A touch screen on a swing arm stands on a 35 mm post, and this part holds the post on top of a cart's welded frame. The post has an M12 stud, 30 mm long, with a 14.4 mm lock nut to go on from below; its axis is midway between two 5 mm upright steel plates, 140 mm apart inside, and 26 mm forward of their rear edge. Their top edges are level. A steel bar for the cart's handle, 12 mm thick and 46 mm high, runs across both uprights, let into their rear top corners flush with the top and rear edges. A cover leaves only 2 mm behind that rear edge; screen and arm weigh 2.8 kg and swing up to 264 mm from the post, and 300 are needed a year.

At most 2.8 × 9.81 × 0.264 = 7.3 N m comes down the post. A flat plate across the two uprights carries that easily, so I cut it by laser from 12 mm S235 and weld it on. Even at the stud's hole the bending stress is only about 2.4 MPa. The thickness is there for the thread: 12 mm gives the M12 stud one diameter of engagement and leaves 18 mm below for the lock nut.

The plate is 170 mm wide, so it overhangs each upright by 10 mm and leaves a ledge for a fillet weld. Its 76 mm depth gives that weld 64 mm on each upright, since the handle's bar takes the rear 12 mm, and its rear edge is flush with the uprights, inside the cover. The bar's front face is 14 mm behind the stud's axis; the lock nut, 18 mm across flats, reaches 10.4 mm at its corners and clears it by 3.6 mm. The tapped hole is therefore 12 mm behind the plate's middle. The corners are rounded to 6 mm.

The model, in FreeCAD:

```python
"""Shelf. The origin is the middle of its underside, and +y points to the rear.

POST_AT and FRAME_BACK give the post's axis and the uprights' rear edge in the cart's own coordinates.
"""

import FreeCAD as App
import Part
from FreeCAD import Vector

POST_AT = (0, 296)
FRAME_BACK = 322
SHELF = (170, 76, 12)
PLATE_CORNER = 6


def drill(shape, at, d, depth):
    """A hole down from the given point."""
    return shape.cut(Part.makeCylinder(d / 2, depth, at - Vector(0, 0, depth)))


SHELF_Y = FRAME_BACK - SHELF[1] / 2
SHELF_THREAD = Vector(POST_AT[0], POST_AT[1] - SHELF_Y, SHELF[2])

shelf = Part.makeBox(*SHELF, Vector(-SHELF[0] / 2, -SHELF[1] / 2, 0))
corners = [e for e in shelf.Edges if e.BoundBox.ZLength > SHELF[2] / 2]
shelf = shelf.makeFillet(PLATE_CORNER, corners)
shelf = drill(shelf, SHELF_THREAD, 12, SHELF[2])

result = shelf
Part.show(result)
```
